This conductor takes 200 A continuously from the utility lug to a fixed contact, in a 40 °C room. Positions are (up, toward door) in mm from the shaft's axis.

- Lug: foot 24 × 21.5, M8 screw, on a face at (−122.5, 17).
- Contact: the switch arm closes along a line at 160° from up. The tip's 16 mm wide runner lies flat on a face parallel to that line, 12.5 mm from it toward the wall; tip's middle at radius 66.
- An iron keeper ends at radius 58.
- Voltage tap: M4 screw at height −106.7.
- Housing: barriers 27 mm apart; two M4 screws 12 mm apart at height −137.5; a key 5.4 wide and 2.3 high on one barrier at height −97; support behind the tip against about 190 N in a 10 kA fault.

Tightening the cable twists the lug with 23 N m. Make 6,000 a year.

Lug face and contact face differ by 20°, so one bend in a flat bar joins them. The bar is cut from 4 mm ETP copper, bent to a 4 mm inner radius and silver plated, which keeps the joints' resistance low.

At 26.4 mm wide it nearly fills the 27 mm between the barriers. They locate it with 0.3 mm on each side and hold it when the lug is twisted. The full section carries 200 / (26.4 × 4) = 1.9 A/mm². Beside the tapped M4 hole it is 200 / (22.4 × 4) = 2.2. The two clamping holes lie beyond the lug, outside the current's path.

The contact end stops at radius 59. That gives the tip a full seat and leaves 1 mm to the keeper. A notch 6 mm wide and 2 mm deep fits over the housing's key and fixes the bar lengthwise within 0.3 mm either way. The lug's hole is Ø8.4.

CAD program (build123d, mm):

```python
"""Utility bar."""

from math import cos, radians, sin, tan
from build123d import *

CLEAR = {3: 3.4, 4: 4.5, 5: 5.5, 6: 6.6}  # clearance holes by thread
POLE_PITCH = 30
BARRIER = 3
BAR_PLAY = 0.3
ARM_UTILITY = 160
ARM_NECK = 14
CONTACT_R = 66
TIP_L = 12
TIP_T = 2
BAR_W, BAR_T = POLE_PITCH - BARRIER - 2 * BAR_PLAY, 4  # located between the barriers; 1.9 A/mm2 at 200 A
RUNNER_T = 1.5
BAR_FACE = ARM_NECK / 2 + 2 * TIP_T + RUNNER_T  # from the closed arm's middle line
BAR_NOSE = CONTACT_R - TIP_L / 2 - 1
UTILITY_V, GENERATOR_V, LOAD_V = 17, 81, 5  # faces of the bars that the lugs sit on
UTILITY_LUG_U, GENERATOR_LUG_U, LOAD_LUG_U = -122.5, 64, 95.5
UTILITY_TAB_U = -106.7
LOAD_NOSE = (32, 59)
LOAD_KEY_U = 56
BAR_KEY = (6, 2)
LUG_HOLE = 8.4
BAR_SCREW, BAR_SCREW_AT, BAR_SCREW_PITCH = (4, 16), 15, 12  # thread and length; from the lug's middle; across the bar
SCREWED_TAIL = 21
BAR_SEATS = [(UTILITY_LUG_U - BAR_SCREW_AT, UTILITY_V), (GENERATOR_LUG_U - BAR_SCREW_AT, GENERATOR_V), (LOAD_LUG_U + BAR_SCREW_AT, LOAD_V)]
TAB_THREAD = 4
LUG_SEATS = [(UTILITY_LUG_U, UTILITY_V), (GENERATOR_LUG_U, GENERATOR_V), (LOAD_LUG_U, LOAD_V)]
CHUTE_R = (71, 96)
CHUTE_WALL = 3
CHUTE_SCREWS = [(-97, 31), (27, CHUTE_R[1] - CHUTE_WALL)]  # u, and v of the seat
BAR_KEYS = [(CHUTE_SCREWS[0][0], UTILITY_V), (CHUTE_SCREWS[1][0] + 4, GENERATOR_V), (LOAD_KEY_U, LOAD_NOSE[1])]
UP = (Align.CENTER, Align.CENTER, Align.MIN)
DOWN = (Align.CENTER, Align.CENTER, Align.MAX)
CUT = Mode.SUBTRACT


def polar(radius, angle, aside=0):
    """The point at radius along a ray, and aside to its left."""
    c, s = cos(radians(angle)), sin(radians(angle))
    return radius * c - aside * s, radius * s + aside * c


def frame_at(origin, z, x):
    return Plane(origin=origin, x_dir=x, z_dir=z).location


def outline(points, radius=0):
    """A polygon that faces +z, with rounded corners."""
    turn = sum(a[0] * b[1] - a[1] * b[0] for a, b in zip(points, [*points[1:], points[0]]))
    with BuildSketch() as sketch:
        Polygon(*(points if turn > 0 else points[::-1]), align=None)
        if radius:
            fillet(sketch.vertices(), radius)
    return sketch.sketch


def corners(sketch, points):
    return [sketch.vertices().sort_by_distance((*point, 0))[0] for point in points]


def folded(points, thickness, radius):
    """Section of a bent strip: one face runs through the points, and the metal lies to their left."""
    path = [Vector(p) for p in points]
    ways = [(b - a).normalized() for a, b in zip(path, path[1:])]
    lefts = [Vector(-way.Y, way.X) for way in ways]
    mitres = [lefts[0], *((a + b) / (1 + a.dot(b)) for a, b in zip(lefts, lefts[1:])), lefts[-1]]
    other = [tuple(p + m * thickness)[:2] for p, m in zip(path, mitres)]
    with BuildSketch() as sketch:
        add(outline([*points, *other[::-1]]))
        for k in range(1, len(points) - 1):
            inner, outer = (points[k], other[k]) if ways[k - 1].cross(ways[k]).Z < 0 else (other[k], points[k])
            fillet(corners(sketch, [inner]), radius)
            fillet(corners(sketch, [outer]), radius + thickness)
    return sketch.sketch


def facing_door(u, v, w=0):
    """A place in the switch whose z points to the door and whose x points up."""
    return frame_at((u, v, w), (0, 1, 0), (1, 0, 0))


UTILITY_NOSE = polar(BAR_NOSE, ARM_UTILITY, BAR_FACE)
UTILITY_KNEE = (UTILITY_NOSE[0] + (UTILITY_V - UTILITY_NOSE[1]) / tan(radians(ARM_UTILITY)), UTILITY_V)
UTILITY_PATH = [UTILITY_NOSE, UTILITY_KNEE, (UTILITY_LUG_U - SCREWED_TAIL, UTILITY_V)]
path = UTILITY_PATH
lug = LUG_SEATS[0]
seat = BAR_SEATS[0]
key = BAR_KEYS[0]
tab = (UTILITY_TAB_U, UTILITY_V)

with BuildPart() as bar:
    extrude(folded(path, BAR_T, BAR_T), BAR_W / 2, both=True)
    with Locations(facing_door(*lug)):
        Cylinder(LUG_HOLE / 2, BAR_T, align=DOWN, mode=CUT)
    with Locations(facing_door(*seat)), GridLocations(0, BAR_SCREW_PITCH, 1, 2):
        Cylinder(CLEAR[BAR_SCREW[0]] / 2, BAR_T, align=DOWN, mode=CUT)
    with Locations((*key, -BAR_W / 2)):
        Box(BAR_KEY[0], 3 * BAR_T, BAR_KEY[1], align=UP, mode=CUT)
    if tab:
        with Locations(facing_door(*tab)):
            Cylinder(TAB_THREAD / 2, BAR_T, align=DOWN, mode=CUT)

result = bar.part
```
